Needed: 300 a year of the piece that bolts a muffler's inlet pipe, 6061 tube 25.4 mm outside, to the exhaust port of a small two-stroke engine. The port's flat face has a 23 mm bore with two tapped M5 holes, 13 mm deep, 34 mm to either side of its centre; the screws are M5 x 16 with 8.5 mm heads, and the muffler's can, 57.15 mm in diameter, stands across the pipe with its axis 47 mm out from the face, so a driver has to pass beside it. The joint is bedded on exhaust paste and sees hot gas and constant shaking.

The flange has to stay flat between two screws, or the paste blows out. It is therefore 4.76 mm plate, which also leaves 11.2 mm of each M5 x 16 screw in the 13 mm hole.

It is 6061-T6, the pipe's own alloy, so that the two can be welded. The outline is flat, so the laser cuts it with all its holes and no further machining.

The pipe enters a 25.7 mm hole. An 18 mm radius round it leaves a land just over 5 mm wide for the paste. The ears have 7 mm radii, which carry the 8.5 mm heads, and run into the middle with 12 mm blends instead of sharp corners. The heads' inner edges lie 29.7 mm from the centre, outside the can's 28.6 mm radius, so a straight driver reaches both.

CAD program (build123d, mm):

```python
"""Exhaust flange."""

from functools import cache
from build123d import *

CLEAR = {2.5: 2.9, 3: 3.4, 4: 4.5, 5: 5.5, 6: 6.6}
HEADER_D = 25.4
FLANGE_T, FLANGE_PITCH, FLANGE_RS = 4.76, 68, (18, 7)


def exhaust_face():
    with BuildSketch() as face:
        Circle(FLANGE_RS[0])
        SlotCenterToCenter(FLANGE_PITCH, 2 * FLANGE_RS[1])
        fillet([v for v in face.vertices() if abs(v.X) < FLANGE_RS[0] + 1], 12)
    return face.sketch


@cache
def make_exhaust_flange():
    with BuildPart() as flange:
        extrude(exhaust_face(), amount=FLANGE_T)
        Hole((HEADER_D + 0.3) / 2)
        with Locations((-FLANGE_PITCH / 2, 0), (FLANGE_PITCH / 2, 0)):
            Hole(CLEAR[5] / 2)
    return flange.part


result = make_exhaust_flange()
```
